Background: the last shaft of a servo's reducer takes torque from a small pinion and turns the horn. Its far end carries a magnet for angle sensing. The datum is the rear face of the rear bearing, and lengths run forward in mm.

- Bearings: bore 5, width 2, at 0 to 2 and 9.9 to 11.9; inner rings 5.9 across. The front inner ring is clamped by the horn.
- Pinion: module 0.3, 12 teeth, shift +0.3, axis 7.65 away, teeth from 2.3 to 6.1. Ratio 3.25:1.
- A neighbouring wheel passes from 6.1 on, 3.16 from the axis.
- Horn: from 11.9, on a 17-tooth spline, pitch 18, one tooth left out, 4.9 over and 4.1 at the roots; M2 x 4 screw seated at 14.7.
- Magnet holder: peg 3.08, flat 1.14 from the axis, from -0.1 to 2.9.
- Peak 0.6 N m, 158 rpm, greased; tooth errors show directly as play.
- 50,000 a year.

The teeth see 0.6 / 0.00585 = 103 N at peak, some 350 MPa at the root over a 3.3 mm face. That calls for case-hardened steel, and 16MnCr5 suits it.

Wheel, shaft, spline and keyed bore are one metal injection moulding, because cutting them all from bar would waste time at this volume. The 39 teeth are hobbed afterwards, since their errors show directly at the output. The journals are ground true to the wheel.

Both faces of the wheel are cored 1.1 mm deep, which saves weight and leaves a 1.1 mm web and a 0.9 mm rim under the teeth. The shoulders are 5.7 mm across, so they touch only the inner rings. The rear one leaves 0.05 mm of float, so the two bearings can't be jammed against each other.

The 3.2 mm rear bore has a flat that clocks the magnet holder. At the spline, with the M2 thread inside it, the torque gives about 47 MPa of shear.

The model, in CadQuery:

```python
"""Output gear. z = 0 is the shaft's rear end, 0.1 behind the brief's datum, and z runs toward the horn.
The constants that end in _Z count from the servo's rear face, 10.4 behind that datum."""

import math
import cadquery as cq

LEAD_IN, BREAK, CLEAR = 0.3, 0.1, 0.1  # chamfers of seats and of small edges, room between pieces
CENTRE_SCREW_D = 2.0
STAGES = [(0.2, 9, 42, 0.5), (0.2, 9, 44, 0.5), (0.25, 9, 35, 0.5), (0.3, 12, 39, 0.3)]
PRESSURE_ANGLE = 20
WHEEL_ADDENDUM = 0.95
DEDENDUM = 1.25
RACK_TIP_R = 0.38
BACKLASH = [0.06, 0.03, 0.02, 0.02]  # off each wheel's teeth, most where the motor's fits set the centres; with the journals' play, 0.65 degrees at the output
OUTPUT_BEARING = (5, 8, 2, 0.8, 13)  # MR85: bore, outside, width, ball, balls
REAR_BEARING_Z = 10.4
FRONT_BEARING_Z = 20.3
OUTPUT_REAR_Z, OUTPUT_FRONT_Z = 10.3, 25.0
OUTPUT_FLOAT = 0.05  # at the rear shoulder; the horn's screw clamps the front inner ring to the other
OUTPUT_WHEEL_Z, OUTPUT_WHEEL_WIDE, OUTPUT_SHOULDER_D, OUTPUT_HUB_D = 12.8, 3.3, 5.7, 5.9
GEAR_RIM, GEAR_WEB = 0.9, 1.1  # under the teeth of the cored wheel
SPLINE_TEETH, SPLINE_D, SPLINE_ROOT = 18, 4.9, 4.1  # one tooth is left out, so that the horn fits only at its zero
OUTPUT_BORE, OUTPUT_BORE_FLAT, OUTPUT_BORE_DEEP = 3.2, 1.2, 8.5
OUTPUT_TAP_DRILL, OUTPUT_THREAD_DEEP = 1.6, 4.8


def polar(radius, angle):
    return radius * math.cos(math.radians(angle)), radius * math.sin(math.radians(angle))


def turned(*corners):
    """A half section through (diameter, z) corners, revolved about Z."""
    return cq.Workplane("XZ").polyline([(d / 2, z) for d, z in corners]).close().revolve(360, (0, 0, 0), (0, 1, 0))


def gear_outline(module, teeth, shift, addendum, thinned):
    """Involute teeth with the full, rounded roots that the basic rack generates, the first one on +x."""
    alpha, pitch, step = math.radians(PRESSURE_ANGLE), module * teeth / 2, 360 / teeth
    base, tip, corner = pitch * math.cos(alpha), pitch + module * (shift + addendum), module * RACK_TIP_R
    half_tooth = (module * (math.pi / 2 + 2 * shift * math.tan(alpha)) - thinned) / (2 * pitch) + math.tan(alpha) - alpha
    # the middle of the rack's rounded corner: inside the pitch line, and beside the middle of the gap
    deep = module * (DEDENDUM - shift) - corner
    aside = module * (math.pi / 4 - DEDENDUM * math.tan(alpha)) - corner * (1 - math.sin(alpha)) / math.cos(alpha) + thinned / 2

    def root(normal):
        rolled = deep / math.tan(normal)
        x, y = rolled + corner * math.cos(normal), pitch - deep - corner * math.sin(normal)
        return math.hypot(x, y), step / 2 - math.degrees(math.atan2(x, y) - (rolled - aside) / pitch)

    def involute(roll):
        return base * math.hypot(1, roll), math.degrees(half_tooth - roll + math.atan(roll))

    first, last = (math.sqrt((radius / base) ** 2 - 1) for radius in (root(alpha)[0], tip))
    flank = [involute(first + (last - first) * math.sqrt(k / 4)) for k in range(5)]
    rounding = [(root(math.pi / 2)[0], step / 2), root(2 * alpha), flank[0]]
    outline = cq.Workplane("XY").moveTo(*polar(rounding[0][0], -step / 2))
    for middle in (k * step for k in range(teeth)):
        root_up, root_down = ([polar(r, middle + side * a) for r, a in rounding] for side in (-1, 1))
        flank_up, flank_down = ([polar(r, middle + side * a) for r, a in flank] for side in (-1, 1))
        outline = (
            outline.threePointArc(root_up[1], root_up[2])
            .spline(flank_up[1:], includeCurrent=True)
            .threePointArc(polar(tip, middle), flank_down[-1])
            .spline(flank_down[-2::-1], includeCurrent=True)
            .threePointArc(root_down[1], root_down[0])
        )
    return outline.close()


def wheel_outline(stage):
    module, _, teeth, shift = STAGES[stage]
    return gear_outline(module, teeth, -shift, WHEEL_ADDENDUM, BACKLASH[stage])


def wheel_tip_d(stage):
    module, _, teeth, shift = STAGES[stage]
    return module * (teeth + 2 * (WHEEL_ADDENDUM - shift))


def wheel_root_d(stage):
    module, _, teeth, shift = STAGES[stage]
    return module * (teeth - 2 * (shift + DEDENDUM))


def spline_outline(z):
    """The tooth on -y is left out."""
    step = 360 / SPLINE_TEETH
    corners = [polar(d / 2, (k + share) * step - 90) for k in range(1, SPLINE_TEETH)
               for d, share in ((SPLINE_ROOT, -0.4), (SPLINE_D, -0.1), (SPLINE_D, 0.1), (SPLINE_ROOT, 0.4))]
    return cq.Workplane("XY", origin=(0, 0, z)).polyline(corners + [polar(SPLINE_ROOT / 2, -90)]).close()


def keyed_outline(diameter, flat):
    """A round with one flat, that far from its axis."""
    half = math.sqrt((diameter / 2) ** 2 - flat**2)
    return cq.Workplane("XY").moveTo(flat, half).threePointArc((-diameter / 2, 0), (flat, -half)).close()


def edge_off(diameter, z, inward, size):
    """The ring that chamfers the tips of teeth at depth z; inward is 1 if the teeth run toward the horn."""
    return turned((diameter - 2 * size, z), (diameter + 2 * size, z), (diameter + 2 * size, z + 2 * inward * size))


journal, _, wide = OUTPUT_BEARING[:3]
long, wheel = OUTPUT_FRONT_Z - OUTPUT_REAR_Z, OUTPUT_WHEEL_Z - OUTPUT_REAR_Z
rear_shoulder, front_shoulder = REAR_BEARING_Z + wide + OUTPUT_FLOAT - OUTPUT_REAR_Z, FRONT_BEARING_Z - OUTPUT_REAR_Z
spline, coring = front_shoulder + wide - CLEAR, (OUTPUT_WHEEL_WIDE - GEAR_WEB) / 2

gear = wheel_outline(3).extrude(OUTPUT_WHEEL_WIDE).translate((0, 0, wheel))
gear = gear.cut(edge_off(wheel_tip_d(3), wheel + OUTPUT_WHEEL_WIDE, -1, BREAK))
for z in (wheel, wheel + OUTPUT_WHEEL_WIDE - coring):
    gear = gear.cut(cq.Workplane("XY", origin=(0, 0, z)).circle(wheel_root_d(3) / 2 - GEAR_RIM).extrude(coring))

# shaft: a journal at each end, and drafted shoulders for the inner rings
shaft = turned((0, 0), (journal - 2 * LEAD_IN, 0), (journal, LEAD_IN), (journal, rear_shoulder), (OUTPUT_SHOULDER_D, rear_shoulder),
               (OUTPUT_HUB_D, wheel + OUTPUT_WHEEL_WIDE / 2), (OUTPUT_SHOULDER_D, front_shoulder),
               (journal, front_shoulder), (journal, spline), (0, spline))
gear = gear.union(shaft).union(spline_outline(spline).extrude(long - spline))
gear = gear.cut(edge_off(SPLINE_D, long, -1, LEAD_IN))

gear = gear.cut(keyed_outline(OUTPUT_BORE, OUTPUT_BORE_FLAT).extrude(OUTPUT_BORE_DEEP))
gear = gear.cut(cq.Workplane("XY").circle(OUTPUT_TAP_DRILL / 2).extrude(long))
gear = gear.cut(cq.Workplane("XY", origin=(0, 0, long)).circle(CENTRE_SCREW_D / 2).extrude(-OUTPUT_THREAD_DEEP))  # M2

result = gear
```
